We need the flywheel for a six-cylinder diesel that drives a generator: 2100 N·m at 1500 rpm, 60 a year. It evens out the firing pulses, carries the starter's ring gear and drives the alternator.

Measure x from the crankshaft's end face toward the alternator. The crank ends in a 149.98 mm round flange with eight M16 threads on a 110 mm circle. A 12 mm dowel stands 14 mm out of it on the same circle, midway between two threads. The ring gear has a 470 mm bore and occupies x = -1 to 23.

The alternator's discs are 466.6 mm across. They follow SAE 14: 466.7 mm recess, floor at x = 102.6, eight M12 bolts on 438.15 mm. Their 192 mm clamp ring and its bolt heads reach forward to x = 86.

Everything turns dry inside a housing, 511.2 mm at its narrowest, with free room from x = -13 to 123.

The crank flange, the ring gear and the SAE 14 recess all have to run true to one axis, so the wheel is turned all over and balanced. It is cast in GJL-300 round a foam pattern, which needs no permanent tooling for 60 a year. At 490 mm and 1500 rpm the rim moves at 38 m/s. A free iron ring would then see 7200 × 38² = 10 MPa, which grey iron carries easily.

Most of the metal sits in the rim, where it smooths best. The middle is dished down to a 31 mm web, which leaves room for the alternator's clamp ring and bolt heads.

A 5 mm deep, 150 mm recess centres the wheel on the crank. The ring gear's seat is 470.45 mm, so the ring is 0.45 mm tight. Heated by 180 K it grows 470 × 0.0000115 × 180 = 1 mm and slips on, up to a shoulder at x = 23.

CAD program (CadQuery, mm):

```python
"""Flywheel."""

from math import cos, radians, sin
import cadquery as cq

SAE_FACE = 690  # from the engine's middle main bearing to the flywheel housing's face
CLEAR = {4: 4.5, 5: 5.5, 6: 6.6, 8: 9, 10: 11, 12: 13.5, 16: 17.5, 24: 26}  # clearance holes


def polar(radius, angle):
    return radius * cos(radians(angle)), radius * sin(radians(angle))


def circle_of(diameter, count, start=0.0):
    return [polar(diameter / 2, start + k * 360 / count) for k in range(count)]


FLYWHEEL_X = 562  # from the same bearing to the crankshaft's end face, where the wheel's x = 0 lies
SAE_RECESS, SAE_DISC_CIRCLE, SAE_OFFSET = 466.7, 438.15, 25.4  # SAE flywheel 14
DISC_HOLES = circle_of(SAE_DISC_CIRCLE, 8, 22.5)
FLYWHEEL_BOLTS = circle_of(110, 8)
FLYWHEEL_DOWEL = polar(55, 22.5)
DISC_SEAT = SAE_FACE - SAE_OFFSET - FLYWHEEL_X
RING_SEAT = 470
RING_TIGHT = 0.45  # fitted at 200 C
FLYWHEEL_RIM = [(-5, RING_SEAT / 2 - 1), *((x, (RING_SEAT + RING_TIGHT) / 2) for x in (-4, 23)), (23, 245), (DISC_SEAT + 8, 245)]
FLYWHEEL_DISH = [(DISC_SEAT + 8, SAE_RECESS / 2), (DISC_SEAT, SAE_RECESS / 2), (DISC_SEAT, 192), (34, 186), (26, 178), (26, 25), (0, 25), (0, 75), (-5, 75)]

wheel = (
    cq.Workplane("XY")
    .polyline(FLYWHEEL_RIM + FLYWHEEL_DISH)
    .close()
    .revolve(360, (0, 0, 0), (1, 0, 0))
)

bolts = cq.Workplane("YZ").pushPoints(FLYWHEEL_BOLTS).circle(CLEAR[16] / 2).extrude(26)
dowel = cq.Workplane("YZ").pushPoints([FLYWHEEL_DOWEL]).circle(12 / 2).extrude(26)
disc_threads = (
    cq.Workplane("YZ", origin=(DISC_SEAT, 0, 0))
    .pushPoints(DISC_HOLES)
    .circle(12 / 2)
    .extrude(-26)
)

result = wheel.cut(bolts).cut(dowel).cut(disc_threads)
```
